- It returns four keys of a toy controller and closes a switch under each.
- Datum: the main key's axis, on the circuit board's top face; x toward the display, in mm.
- Key axes: (0, 0), (-13, 0), (0, -13.6) and (0, 13.6).
- Each key has a hollow foot 4 mm above the board, with a 2.35 mm square hole 9 mm deep. The keys must stand upright and square before the cover goes on.
- Travel: 0.8 mm. Under each key are two bare gold pads, to be bridged by a carbon pill 3 mm across and 0.5 mm thick.
- The board is 1.6 mm thick, with two 2.1 mm holes at (-8, -7.5) and (-8, 7.5).
- A connector stands with its near face at x = 7.3. A speaker of 6 mm radius stands at (10.5, -24).
- Indoor use, by children's fingers.
- 100,000 a year.

Four springs, four switch carriers and their alignment can be one piece of silicone, which recovers after long use. It is pressed from a charge over the carbon pills, so these need no gluing.

The base is 1 mm thick. Over each pad pair stands a dome, 8 mm across at its foot and 4.4 mm near its top, with a flexing wall of about 0.6 mm. Its top is 4 mm high, level with the key's foot. The pill hangs 0.8 mm above the board, which sets the travel.

A 2.4 mm square spigot, 3 mm high, plugs into each key with 0.05 mm of grip. It holds the key upright and stops it from turning while the cover comes down.

Two tapered pegs go through the board's holes and place the mat. Grooves 1 mm wide and 0.25 mm deep join the domes underneath, so a pressed dome pushes its air into the others. The outline ends 5 mm beyond the main key's axis, clear of the connector.

The part in FreeCAD (millimetres):

```python
"""Key mat."""

import math
import FreeCAD as App
import Part
from FreeCAD import Vector


DRAFT = 0.6
BOARD_T = 1.6
KEY_X = -10
STOP_KEY_X = -23
ARROW_Y = 13.6
KEYS = [(KEY_X, 0), (STOP_KEY_X, 0), (KEY_X, -ARROW_Y), (KEY_X, ARROW_Y)]
KEY_TRAVEL = 0.8
KEY_SPIGOT = 2.4
KEY_SPIGOT_H = 3
MAT_T, DOME_D, DOME_TOP_D, DOME_H, MAT_PEGS = 1, 8, 4.4, 4, [(-18, -7.5), (-18, 7.5)]
PILL_D, PILL_T = 3, 0.5


def rounded_square(size, corner, z):
    """A wire centred on the z axis."""
    h = size / 2
    c = h - corner
    d = c + corner * math.sqrt(0.5)
    edges = []
    for turn in range(4):
        side = Part.LineSegment(Vector(h, -c, z), Vector(h, c, z)).toShape()
        arc = Part.Arc(Vector(h, c, z), Vector(d, d, z), Vector(c, h, z)).toShape()
        for edge in (side, arc):
            edge.rotate(Vector(0, 0, 0), Vector(0, 0, 1), 90 * turn)
            edges.append(edge)
    return Part.Wire(edges)


def turned(*points):
    """The profile (radius, height) revolved about z."""
    corners = [Vector(r, 0, z) for r, z in points]
    face = Part.Face(Part.makePolygon(corners + corners[:1]))
    return face.revolve(Vector(0, 0, 0), Vector(0, 0, 1), 360)


def make_key_mat():
    """A sprung dome with a square spigot under each key; grooves in its underside let the air pass from dome to dome.
    z = 0 is the board's top face; x = 0 lies 10 mm from the main key's axis, toward the display."""
    pill = KEY_TRAVEL + PILL_T
    points = [(STOP_KEY_X - 5.5, -6), (KEY_X - 10.5, -10), (KEY_X - 5.5, -ARROW_Y - 5), (KEY_X + 5, -ARROW_Y - 5),
              (KEY_X + 5, ARROW_Y + 5), (KEY_X - 5.5, ARROW_Y + 5), (KEY_X - 10.5, 10), (STOP_KEY_X - 5.5, 6)]
    corners = [Vector(x, y, 0) for x, y in points]
    sheet = Part.Face(Part.makePolygon(corners + corners[:1])).extrude(Vector(0, 0, MAT_T))

    dome = turned((0, MAT_T), (DOME_D / 2, MAT_T), (DOME_TOP_D / 2, DOME_H - 1), (DOME_TOP_D / 2 - 0.1, DOME_H), (0, DOME_H))
    lean = KEY_SPIGOT_H * math.tan(math.radians(DRAFT))
    spigot = Part.makeLoft([rounded_square(KEY_SPIGOT, 0.4, DOME_H),
                            rounded_square(KEY_SPIGOT - 2 * lean, 0.4 - lean, DOME_H + KEY_SPIGOT_H)], True, True)
    hollow = turned((0, 0), (DOME_D / 2 - 0.6, 0), (DOME_D / 2 - 0.8, MAT_T), (DOME_TOP_D / 2 - 0.5, DOME_H - 1.4),
                    (PILL_D / 2, pill), (0, pill))

    added, removed = [], []
    for x, y in KEYS:
        at = Vector(x, y, 0)
        added += [dome.translated(at), spigot.translated(at)]
        removed.append(hollow.translated(at))

    # air grooves, from key axis to key axis
    removed.append(Part.makeBox(KEY_X - STOP_KEY_X, 1, MAT_T / 4, Vector(STOP_KEY_X, -0.5, 0)))
    removed.append(Part.makeBox(1, 2 * ARROW_Y, MAT_T / 4, Vector(KEY_X - 0.5, -ARROW_Y, 0)))

    peg_h = BOARD_T + 0.4
    for x, y in MAT_PEGS:
        added.append(Part.makeCone(2.1 / 2, 2.1 / 2 - peg_h * math.tan(math.radians(2)), peg_h,
                                   Vector(x, y, 0), Vector(0, 0, -1)))

    piece = sheet.multiFuse(added).removeSplitter()
    for tool in removed:
        piece = piece.cut(tool)
    return piece.removeSplitter()


result = make_key_mat()
Part.show(result)
```
